The last link of a spring-closed claw grips branches and is pulled open by a line along its back. From its pivot axis it reaches 36 mm and swings from -15° to +85° on a 4.92 mm bush, between fork cheeks 18.6 mm apart; stop blocks on the fork lie at 5.8 to 9.1 mm radius. A coil spring, 12.9 mm across and 11.6 mm long, sits in the pivot and anchors a 12 mm leg of 1.4 mm wire here. The 0.6 mm line runs 10.5 mm behind the axis and ends in a 3.6 mm crimp, pulling up to 50 N. The front takes a 25 x 22 mm pad centred 22 mm out, with a 1.5 mm lead. A 10 mm square touch foil on the back must meet a branch before the line does. Bumps reach 20 N. Nine a year.

The shape has pockets on every side, so I print it in PLA. It lies pad side down, on its lugs and a support, which runs the layers along the finger, and the pivot bore is reamed to 5 mm.

Two lugs, 18 mm over their outsides, leave 0.3 mm to each cheek and a 12 mm gap for the coil. Notches in them meet the stop blocks at both ends of travel. A slanted pocket holds the spring's leg, and a grooved saddle carries the line over the coil at its 10.5 mm lever.

One boss on the back does two jobs. The line runs through it and the crimp bears on its far end: 50 N on a 3.6 mm ring round a 2 mm hole is 7 MPa. It is 10.4 mm long and 14 mm wide at the root, since the pull tries to shear it off between the layers. Its flat crown carries the foil 14.5 mm behind the axis, 2.2 mm beyond the crimp. The front is flat for the pad, with a 2 mm hole for the lead.

The model, in build123d:

```python
"""Tip link."""

import math
from build123d import *

UP = (Align.CENTER, Align.CENTER, Align.MIN)
DOWN = (Align.CENTER, Align.CENTER, Align.MAX)
CUT = Mode.SUBTRACT
TENDON_D = 0.6
TIP_L = 36
TRAVEL = ((-61, 45), (-15, 80), (-15, 85))
KNUCKLE_R, CUP_R, WEB_START = 7.5, 8.3, 5.5
TONGUE = (12, 18)
FORK_W = 26
PAD_FACE = 3
TIP_ROWS = [(0, 17.4, 7.2, 3), (9, 20.4, 7.4, 3.8), (18, 23, 7.5, 4.4), (26, 22.4, 7.3, 4.4), (31.5, 18, 6.2, 4), (34.8, 11.5, 3.8, 3), (TIP_L, 6, 1.2, 1.6)]
STOP_R, NOTCH_R, STOP_SECTOR = (5.8, 9.1), 5.5, (20, 45)  # stop block, in degrees behind its link's line
PIVOT_BORE = 5
TENDON_ARM = 10.5  # from the pivots' axes to the tendon, in the guides and on the saddles
GUIDE_W, GUIDE_T, GUIDE_HOLE, GUIDE_WALL, GUIDE_MOUTH, GUIDE_AT = 10, 2.6, 2, 1.4, 0.5, 11
TIP_GUIDES = (GUIDE_AT,)
SADDLE_W = 5.4
SADDLE_GROOVE = 3.6
SADDLE_LIP = 0.7
SADDLE_INSIDE = 7.2
SADDLE_ANGLE = 38
SADDLE_R = TENDON_ARM - TENDON_D / 2
COIL_R, LEG_L, LEG_SPAN, LEG_ANGLE, LEG_PLAY = 5.75, 12, 10.2, 45, 0.7
TIP_WIRE = 1.4
TIP_PAD = (22, 25, 22)
FOIL = 10
LEAD_AT = (-3, 3)
LEAD_HOLE = 2
BACK_FOIL_Y = -14.5  # the back foil lies on the fingertip's boss, proud of the tendon, its guide and its crimp
TIP_BOSS_L, TIP_BOSS_W = FOIL + 0.4, (14, 12)  # length, width at root and crown; the tendon runs through it and ends behind it
TENDON_END = TIP_PAD[0] + TIP_BOSS_L / 2


def polar(r, angle):
    """A point (y, z) in a link's side view."""
    return r * math.sin(math.radians(angle)), r * math.cos(math.radians(angle))


def link_body(rows):
    """A link's skin: flat on the pad side, rounded on the back."""
    sections = []
    for z, width, back, radius in rows:
        with BuildSketch(Plane.XY.offset(z)) as section:
            with Locations((0, (PAD_FACE - back) / 2)):
                Rectangle(width, PAD_FACE + back)
            fillet(section.vertices().group_by(Axis.Y)[0], radius)
        sections.append(section.sketch)
    loft(sections)


def across(sketch, x0, x1, mode=Mode.ADD):
    """Extrudes a side view along the pivot's axis."""
    extrude(Plane.YZ.offset(x0) * sketch, amount=x1 - x0, dir=(1, 0, 0), mode=mode)


def disc(z, radius):
    with BuildSketch() as side:
        with Locations((0, z)):
            Circle(radius)
    return side.sketch


def sector(z, radii, angles):
    first, last = sorted(angles)
    with BuildSketch() as side:
        with Locations((0, z)):
            Polygon((0, 0), *[polar(3 * radii[1], last - (last - first) * k / 3) for k in range(4)], align=None)
            Circle(radii[1], mode=Mode.INTERSECT)
            Circle(radii[0], mode=CUT)
    return side.sketch


def spring_window(z):
    with BuildSketch() as side:
        with Locations((0, z)):
            Circle(CUP_R)
            Rectangle(3 * CUP_R, 2 * WEB_START)
    return side.sketch


def lug(z, toward):
    """A knuckle with its gusset to the pad face; toward is the way that the link's body lies."""
    with BuildSketch() as side:
        with Locations((0, z)):
            Circle(KNUCKLE_R)
            gusset = [(0, 0), (KNUCKLE_R - 1.5, toward * (WEB_START - 1.5)), (PAD_FACE - 0.5, toward * (CUP_R + 2)), (-2, toward * (CUP_R + 2))]
            Polygon(*gusset[::toward], align=None)
    return side.sketch


def stop_angles(toward):
    """Where a fork's stop block lies: behind the line of its link."""
    return [-a for a in STOP_SECTOR] if toward > 0 else [180 + a for a in STOP_SECTOR]


def saddle_side(z, toward, radius):
    """From the link's back round the spring, to a round nose."""
    end = -90 - toward * SADDLE_ANGLE
    with BuildSketch() as side:
        add(sector(z, (SADDLE_INSIDE, radius), (-90, end)))
        with Locations((0, z)):
            root = [(-SADDLE_INSIDE, 0), (-SADDLE_INSIDE, toward * (WEB_START - 2)), (-WEB_START, toward * WEB_START), (-WEB_START, toward * GUIDE_AT), (-radius, toward * GUIDE_AT), (-radius, 0)]
            Polygon(*root[::toward], align=None)
            with Locations(polar((SADDLE_INSIDE + radius) / 2, end)):
                Circle((radius - SADDLE_INSIDE) / 2)
    return side.sketch


def tongue(z, toward, travel, size=TONGUE):
    """The inner lugs of a pivot, notched for the fork's stop blocks, and the tendon's saddle between them."""
    gap, half = size[0] / 2, size[1] / 2
    swept = [a - toward * q for a in stop_angles(-toward) for q in travel]
    across(spring_window(z), -gap, gap, CUT)
    for x0, x1 in ((gap, half), (-half, -gap)):
        across(lug(z, toward), x0, x1)
    for x0, x1 in ((half, FORK_W), (-FORK_W, -half)):
        across(spring_window(z), x0, x1, CUT)
    across(sector(z, (NOTCH_R, STOP_R[1] + 0.3), (min(swept), max(swept))), -FORK_W, FORK_W, CUT)
    across(disc(z, PIVOT_BORE / 2), -FORK_W, FORK_W, CUT)
    across(saddle_side(z, toward, SADDLE_R), -SADDLE_GROOVE / 2, SADDLE_GROOVE / 2)
    for x0, x1 in ((SADDLE_GROOVE / 2, SADDLE_W / 2), (-SADDLE_W / 2, -SADDLE_GROOVE / 2)):
        across(saddle_side(z, toward, SADDLE_R + SADDLE_LIP), x0, x1)


def leg_pocket(z, angle, toward, wire):
    """The hole for a spring's leg, which leaves its coil at this angle and bears on the hole's outer side."""
    y, rise = polar(COIL_R - LEG_PLAY / 2, angle)
    heading = (0, *polar(1, angle - 90 * toward))
    with Locations(Plane((toward * (LEG_SPAN / 2 + 0.1), y, z + rise), z_dir=heading)):
        Cylinder((wire + LEG_PLAY) / 2, LEG_L + 0.6, align=UP, mode=CUT)


def guide_block(z, hole, thickness):
    with BuildSketch(Plane.XY.offset(z)) as eye:
        crown = -TENDON_ARM - hole / 2 - GUIDE_WALL
        Polygon((-GUIDE_W / 2 - 1, -WEB_START), (-GUIDE_W / 2 + 1, crown), (GUIDE_W / 2 - 1, crown), (GUIDE_W / 2 + 1, -WEB_START), align=None)
        fillet(eye.vertices().group_by(Axis.Y)[0], 2)
    extrude(eye.sketch, amount=thickness / 2, both=True)
    with Locations((0, -TENDON_ARM, z)):
        Cylinder(hole / 2, thickness, mode=CUT)


def tendon_guides(places):
    """Eyes with a flared mouth on each side."""
    for z in places:
        guide_block(z, GUIDE_HOLE, GUIDE_T)
        with Locations(*[Pos(0, -TENDON_ARM, z) * Rot(turn, 0, 0) * Pos(0, 0, GUIDE_T / 2) for turn in (0, 180)]):
            Cone(GUIDE_HOLE / 2, GUIDE_HOLE / 2 + GUIDE_MOUTH, 1.5 * GUIDE_MOUTH, align=DOWN, mode=CUT)


def lead_hole(pad):
    with Locations(Pos(LEAD_AT[0], 0, pad[0] + LEAD_AT[1]) * Rot(90, 0, 0)):
        Cylinder(LEAD_HOLE / 2, -2 * BACK_FOIL_Y, mode=CUT)


with BuildPart() as link:
    link_body(TIP_ROWS)
    tongue(0, 1, TRAVEL[2])
    with BuildSketch(Plane.XY.offset(TENDON_END)) as boss:  # bears the tendon's crimp and carries the back foil
        root, crown = [width / 2 for width in TIP_BOSS_W]
        Polygon((-root, -WEB_START), (-crown, BACK_FOIL_Y), (crown, BACK_FOIL_Y), (root, -WEB_START), align=None)
        fillet(boss.vertices().group_by(Axis.Y)[0], 1)
        with Locations((0, -TENDON_ARM)):
            Circle(GUIDE_HOLE / 2, mode=CUT)
    extrude(amount=-TIP_BOSS_L)
    tendon_guides(TIP_GUIDES)
    leg_pocket(0, LEG_ANGLE, 1, TIP_WIRE)
    lead_hole(TIP_PAD)

result = link.part
```
